This carriage carries a dispensing robot's vertical unit along a beam, past the beam's fixed cover. 200 a year.

Datum: carriage middle on the beam's face; x along, y down, z forward.

- Rail blocks: tops at z = 14.5, centres x ±30, y ±35, each 42 × 32 mm; M3 threads 20 × 25 apart.
- Belt drive below z = 16, y −16 to 18. Its clamp has M3 threads at x −13 and 1, y 2.
- Home flag: under z = 16, M3 screws at x 34.5 and 43.5, y 8.5.
- Cover: inside face z = 25.8, outside 27; lips at y ±59.8 to 61 reach back to z = 11.
- Shelf: on y = −62, M5 screws at x 0, ±36, z 5.5.
- Vertical plate: on z = 31, M5 screws at x ±34, 4 mm dowels at x ±22, all y 68.5.
- End buffers: y ±23, z 15 to 25, carriage length 104.
- Load: 110 N, including 49 N at z = 196.

The cover stays still between carriage and vertical unit, so the carriage must reach round both its lips. It is milled from one piece of 6061: first outline and block channel from behind, then face, grooves and holes from the front, and last, in a third clamping, the shelf's three M5 threads from above.

The main plate ends at z = 24, 1.8 mm behind the cover. Over the belt it is 8 mm thick. The block channel is 103 mm wide for blocks spanning 102: one pair lies against its wall, and the other has room to find its place.

At both lips the metal is cut back to z = 10, 1 mm clear. Above, the edge takes the shelf. Below, a foot 82 mm wide comes forward to z = 31, so the vertical plate clears the cover by 4 mm. Two pressed dowels there keep the vertical axis square.

A neck 9 mm thick at the lower lip carries the foot. If it alone took everything, 49 N × 190.5 mm + 61 N × 25.5 mm = 10.9 N m would give about 10 MPa.

The part in CadQuery (millimetres):

```python
"""X carriage."""

import cadquery as cq

SIDES = (-1, 1)
PITCH = {3: 0.5, 4: 0.7, 5: 0.8, 6: 1, 8: 1.25}
CORE = {3: 2.5, 4: 3.3, 5: 4.2, 6: 5, 8: 6.8}
CLEAR = {3: 3.4, 4: 4.5, 5: 5.5, 6: 6.6, 8: 9}
COUNTERBORE = {3: 6.5, 4: 8, 5: 10, 6: 11, 8: 14.5}
LEAD_IN = 0.4
DOWEL_TIGHT = 0.02
REAM_STOCK, REAM_SHORT = 0.2, 0.5  # a blind hole is drilled this much smaller, and reamed to this much short of its floor
CORNER_R = 4.5  # inside corners of milled outlines
PLATE_T = 12
DOWEL_SEAT = 8
BEAM_FACE_Y = 547
DECK_GAP, BELT_CHANNEL = 16, (-16, 18)  # under a carriage, above the belt
RAIL_SEAT = 1.5
BLOCK_ROOM = 1
CLAMP_X = -6  # stays clear of the pulley when the buffer is crushed
CLAMP_SCREWS = [(s * 7, 2) for s in SIDES]
SWITCH_Y = 14.5
FLAG_SCREWS = [(x, SWITCH_Y - 6) for x in (-17.5, -8.5)]
CARRIAGE_T, UNDER_HEAD = 8, 4.5


class Guide:
    """A miniature profile rail and its block."""

    def __init__(self, block_w, height, screws, thread):
        self.block_w = block_w
        self.height = height
        self.screws = screws
        self.thread = thread


MGN15 = Guide(32, 16, (20, 25), 4)


class BeltAxis:
    """A belt axis. Places are along its x."""

    def __init__(self, guide, gauge, block_x, half):
        self.guide = guide
        self.gauge = gauge
        self.block_x = block_x
        self.half = half

    @property
    def pad(self):
        """The height of the blocks' tops."""
        return self.guide.height - RAIL_SEAT

    @property
    def channel(self):
        """The room for the blocks under a carriage; its minus wall is their shoulder."""
        edge = self.gauge + self.guide.block_w / 2
        return -edge, edge + BLOCK_ROOM

    @property
    def blocks(self):
        return [(a * self.block_x, b * self.gauge) for b in SIDES for a in SIDES]

    @property
    def block_screws(self):
        return [(x + dx, y + dy) for x, y in self.blocks for dx, dy in grid(*self.guide.screws)]


Z_FACE_Y = 504
X = BeltAxis(MGN15, 35, 30, 52)
X_BACK, X_RELIEF, X_RELIEF_Z, X_TOP, X_FOOT, X_FOOT_L = 1, 58, 10, -62, (63, 74), 82
SHELF_SCREWS_X, SHELF_SCREW_Y = (-36, 0, 36), BEAM_FACE_Y - (X_BACK + X_RELIEF_Z) / 2
Z_BACK_Y = Z_FACE_Y + PLATE_T
Z_PLATE_SCREWS = [(s * 34, sum(X_FOOT) / 2) for s in SIDES]
X_DOWELS = [(s * 22, sum(X_FOOT) / 2) for s in SIDES]  # keep Z square to X


def grid(along, across):
    return [(a * along / 2, b * across / 2) for a in SIDES for b in SIDES]


def block(length, y, z):
    """A box between two y and two z, with its length about the middle."""
    return (
        cq.Workplane("XY")
        .box(length, y[1] - y[0], z[1] - z[0], centered=(True, False, False))
        .translate((0, y[0], z[0]))
    )


def head_level(axis):
    """Where the heads of the M3 x 8 block screws bear, so that their tips stay clear of the threads' ends."""
    return axis.pad + 8.5 - axis.guide.thread


X_NOSE = BEAM_FACE_Y - Z_BACK_Y

half, foot, front = X.half, X_FOOT_L / 2, DECK_GAP + CARRIAGE_T
corners = [(half, X_TOP), (half, X_RELIEF), (foot, X_RELIEF), (foot, X_FOOT[1])]

carriage = (
    cq.Workplane("XY", origin=(0, 0, X_BACK))
    .polyline(corners + [(-x, y) for x, y in reversed(corners)])
    .close()
    .extrude(X_NOSE - X_BACK)
    .edges(cq.selectors.BoxSelector((-foot - 1, X_RELIEF - 1, X_BACK + 1), (foot + 1, X_RELIEF + 1, X_NOSE - 1)))
    .fillet(CORNER_R)
    .cut(block(2 * half, X.channel, (X_BACK, X.pad)))
    .cut(block(2 * half, (X_TOP, X_FOOT[0]), (front, X_NOSE)))
)
for edge in ((X_TOP, -X_RELIEF + 1), (X_RELIEF - 1, X_FOOT[0])):  # the beam cover's lips run here
    carriage = carriage.cut(block(2 * half, edge, (X_RELIEF_Z, X_NOSE)))

# The belt's channel, and the holes for the four blocks, the belt clamp and the home flag
carriage = (
    carriage.cut(block(2 * half, BELT_CHANNEL, (0, DECK_GAP)))
    .copyWorkplane(cq.Workplane("XY", origin=(0, 0, front)))
    .pushPoints(X.block_screws)
    .cboreHole(CLEAR[3], COUNTERBORE[3], front - head_level(X), front - X.pad)
    .pushPoints([(CLAMP_X + x, y) for x, y in CLAMP_SCREWS])
    .cboreHole(CLEAR[3], COUNTERBORE[3], front - DECK_GAP - UNDER_HEAD, front - DECK_GAP)
    .pushPoints([(half + x, y) for x, y in FLAG_SCREWS])
    .hole(3, front - DECK_GAP)
)

# Shelf screws
carriage = (
    carriage.copyWorkplane(cq.Workplane("XZ", origin=(0, X_TOP, 0)))
    .pushPoints([(x, BEAM_FACE_Y - SHELF_SCREW_Y) for x in SHELF_SCREWS_X])
    .hole(5, X.channel[0] - X_TOP)
)

# Blind threads and H7 dowel holes for the Z plate; a pressed dowel stops on the floor
dowel = 4 - DOWEL_TIGHT
carriage = (
    carriage.copyWorkplane(cq.Workplane("XY", origin=(0, 0, X_NOSE)))
    .pushPoints(Z_PLATE_SCREWS)
    .hole(5, 12)
    .pushPoints(Z_PLATE_SCREWS)
    .hole(CORE[5], 12 + 3 * PITCH[5])
    .pushPoints(X_DOWELS)
    .cskHole(dowel, dowel + 2 * LEAD_IN, 90, DOWEL_SEAT - REAM_SHORT)
    .pushPoints(X_DOWELS)
    .hole(round(dowel - REAM_STOCK, 1), DOWEL_SEAT)
)

result = carriage
```
